- Inner section of a quadcopter's folding arm, between the body and the fold.
- Positions run along the arm from the aircraft's centre, in mm.
- Two body clamp rings, bore 40.1, grip it at 81–91 and 149–159.
- An M5 bolt enters from below, aimed at the tube's axis at 154 and leaning 2° from square, outward as it rises, and fixes its rotation. It may pass the lower wall only.
- The fold's socket, bore 40.1, takes it from 288 to a stop at 342. M3 screws enter the socket from above and below at 303 and 333.
- Power and signal leads run inside and need a 36 mm bore.
- Worst load: 250 N of rotor lift at 734.
- Wet outdoor use, with rough handling.
- 480 a year.

Bending at the outer clamp ring decides this tube: 250 N × 580 mm = 145 N m, just where the M5 hole weakens the lower wall.

A 40 mm tube with a 1.2 mm wall bears about 120 MPa there on its net section. The edge of a round hole sees roughly three times the plain 105 MPa, so about 315 MPa. That is above the yield of 6061 and well below that of 7075-T6, so I use 7075. The 37.6 mm bore passes the leads.

The tube is 264 mm long. It starts at 78, which lets it stand 3 mm proud of the inner ring, and ends on the socket's stop.

It is sawn from drawn tube and drilled in a jig, which sets the holes' angles to each other. The 5.1 mm bolt hole goes through the lower wall only. The two 3.2 mm holes for the socket's screws go right across. Black anodising protects it against wash water.

CAD program (CadQuery, mm):

```python
"""Inner tube. x runs outward from its inner end, which lies 78 mm from the aircraft's centre; z points up."""

from math import cos, radians, sin
import cadquery as cq

ROOT_RADII = (86, 154)
DIHEDRAL = 2
TUBE_D = 40
TUBE_WALL = 1.2
TUBE_START = 78
HINGE_X = 355
INNER_END = -13
SOCKET_SCREWS = (-52, -22)

INNER_TUBE_L = HINGE_X + INNER_END - TUBE_START
BOLT_WAY = cq.Vector(sin(radians(DIHEDRAL)), 0, cos(radians(DIHEDRAL)))
bore = TUBE_D - 2 * TUBE_WALL

# The bolt hole goes through the lower wall only, square to the dihedral
bolt_at = cq.Vector(ROOT_RADII[1] / BOLT_WAY.z - TUBE_START, 0, 0) - BOLT_WAY * ((TUBE_D + 1) / 2)
bolt_hole = (
    cq.Workplane(cq.Plane(origin=bolt_at, xDir=(0, 1, 0), normal=BOLT_WAY))
    .circle(5.1 / 2)
    .extrude(4)
)

# The socket screws go through both walls
screw_holes = (
    cq.Workplane("XY")
    .pushPoints([(HINGE_X + x - TUBE_START, 0) for x in SOCKET_SCREWS])
    .circle(3.2 / 2)
    .extrude(TUBE_D, both=True)
)

result = (
    cq.Workplane("YZ")
    .circle(TUBE_D / 2)
    .circle(bore / 2)
    .extrude(INNER_TUBE_L)
    .cut(bolt_hole)
    .cut(screw_holes)
)
```
